Hot gas from a chiller's compressor passes a flexible vibration absorber and must then rise to a tee, which shares it between the condenser and a by-pass. Design the pipe from absorber to tee.

Datum: the centre of the absorber's mouth, which opens to the rear; x to the front, y to the right, z up.

- The tee's mouth opens downward at (−225, 0, 527). Both sockets are 10 mm deep and take 15.88 mm tube.
- A pipe clamp, 30 mm long, grips the level run with its middle at x −125.
- A temperature sensor, 36 mm long, is strapped on with its middle at x −40.
- A receiver 168 mm across stands upright with its axis at x −315, y −63, and reaches up to z 219. Stay 10 mm clear of it.
- R-507 gas up to 120 °C. The safety valve opens at 31 bar.
- 40 a year.

One 90° bend joins the two sockets, since they lie in one upright plane. I make the pipe in one piece from 15.88 mm copper tube, so the only joints are those at its ends.

The level leg has to seat the sensor and the clamp on straight tube. With a 35 mm bend radius, it stays straight to 190 mm from the absorber. The sensor ends at 58 mm, and the clamp lies between 110 and 140 mm, so the bend starts 50 mm beyond it. The clamp holds the end of the absorber still, so that little of the shake is passed up the riser.

The riser stands 110 mm from the receiver's axis. Less the two radii, 84 and 8 mm, that leaves 18 mm clear.

The wall is 1.2 mm. At 31 bar the stress is 3.1 × 13.5 / (2 × 1.2) = 17 MPa, against some 30 MPa allowed for soft copper at 120 °C.

CAD program (OpenSCAD, mm):

```openscad
// Discharge tube. The origin is the centre of its lower end, which sits 10 mm inside the absorber's mouth: x = 0 here is x = 10 from the datum.

$fn = 192;

eps = 0.01;

DOWN = [0, 0, -1];
REAR = [-1, 0, 0];

// 5/8 copper tube
CU_5_8_D = 15.88;
CU_5_8_WALL = 1.2;
CU_5_8_BEND = 35;  // centre-line radius

TUBE = 32;
BASE_Z = 128;
DECK_Z = BASE_Z + TUBE;
DECK_T = 5;
FLOOR = DECK_Z + DECK_T;
MOUNT_H = 30;
COMPRESSOR = [140, 220, FLOOR + MOUNT_H];
DISCHARGE_VALVE = [103, 87, 276];
SERVICE_REACH = 30;
TEE_REACH = 12;
LINK_L = 50;
HOT_TEE = [-300, COMPRESSOR.y + DISCHARGE_VALVE.y, 1020];
ABSORBER_REACH = 114;
DISCHARGE_START = COMPRESSOR + DISCHARGE_VALVE + REAR * SERVICE_REACH;
ABSORBER = DISCHARGE_START + REAR * (LINK_L + ABSORBER_REACH);

// The tube runs to the rear from its start, then turns up to the hot tee.
start = ABSORBER + REAR * ABSORBER_REACH;
end = HOT_TEE + DOWN * TEE_REACH;
run = start.x - end.x;
rise = end.z - start.z;

// A solid rod along the route; extra lengthens both ends.
module rod(run, rise, d, bend, extra = 0) {
    translate([extra, 0, 0])
        rotate([0, -90, 0])
            cylinder(d = d, h = run - bend + extra + eps);

    translate([bend - run, 0, bend])
        rotate([-90, 90, 0])
            rotate_extrude(angle = 90)
                translate([bend, 0])
                    circle(d = d);

    translate([-run, 0, bend - eps])
        cylinder(d = d, h = rise - bend + extra + eps);
}

module swept(run, rise, d, wall, bend) {
    difference() {
        rod(run, rise, d, bend);
        rod(run, rise, d - 2 * wall, bend, extra = 1);
    }
}

swept(run, rise, CU_5_8_D, CU_5_8_WALL, CU_5_8_BEND);
```
